- The bridge beam of a glue robot is open at the rear, with a stepper motor and cables inside. This part closes it and must let the motor's heat out.
- Datum: middle of the beam's rear face.
- Beam: 94 mm high, with 4 mm walls at top and bottom, between columns whose outer faces are at x = ±247. All rear faces are flush.
- M4 threads in the columns at x = ±240.5, z = ±19.
- Motor: 56.4 mm square, centred 178 mm to one side and 11 mm above the middle; its back is 12.5 mm inside the rear face.
- Fingers must not reach the motor or leads.
- No load but handling. It comes off for service and should not be possible to refit wrongly.
- 400 a year, indoor use.

A flat plate can rest on the beam's two walls along its whole length, so four screws at the ends are enough. It is laser-cut from 1.52 mm aluminium 5052 and anodised, 494 x 94 mm, so that it also runs across both columns.

For the motor's heat there are seven upright slots, 50 x 4 mm at 9 mm pitch. Together they span 58 mm, about the width of the motor. At 4 mm they keep fingers out, and 5 mm of metal stays between them.

The motor sits at one side only, but I repeat the slots at the other. The plate is then symmetrical both ways and fits whichever way it is turned; the second set costs only a little cutting time. The screw holes are 5 mm for M4, which allows for the tolerance between threads 481 mm apart in two columns.

The model, in CadQuery:

```python
"""Beam back, drawn flat: its inner face is up, at Z = 0, and the brief's z is Y here."""

import cadquery as cq

SHEET = 1.52
BASE_X = 225
COLUMN_T = 22
COLUMN_OUT = BASE_X + COLUMN_T
HALF = 47
COVER_SCREWS = 19
COVER_SCREW_X = 240.5
X_MOTOR = -178
BOTH = (-1, 1)

back = (
    cq.Workplane("XY", origin=(0, 0, -SHEET))
    .box(2 * COLUMN_OUT, 2 * HALF, SHEET, centered=(True, True, False))
    .edges("|Z")
    .fillet(1)
    .faces(">Z")
    .workplane(origin=(0, 0, 0))
    .rarray(2 * COVER_SCREW_X, 2 * COVER_SCREWS, 2, 2)
    .hole(5)
    .pushPoints([(s * (X_MOTOR + 9 * k), 0) for k in range(-3, 4) for s in BOTH])
    .slot2D(50, 4, 90)
    .cutThruAll()
)

result = back
```
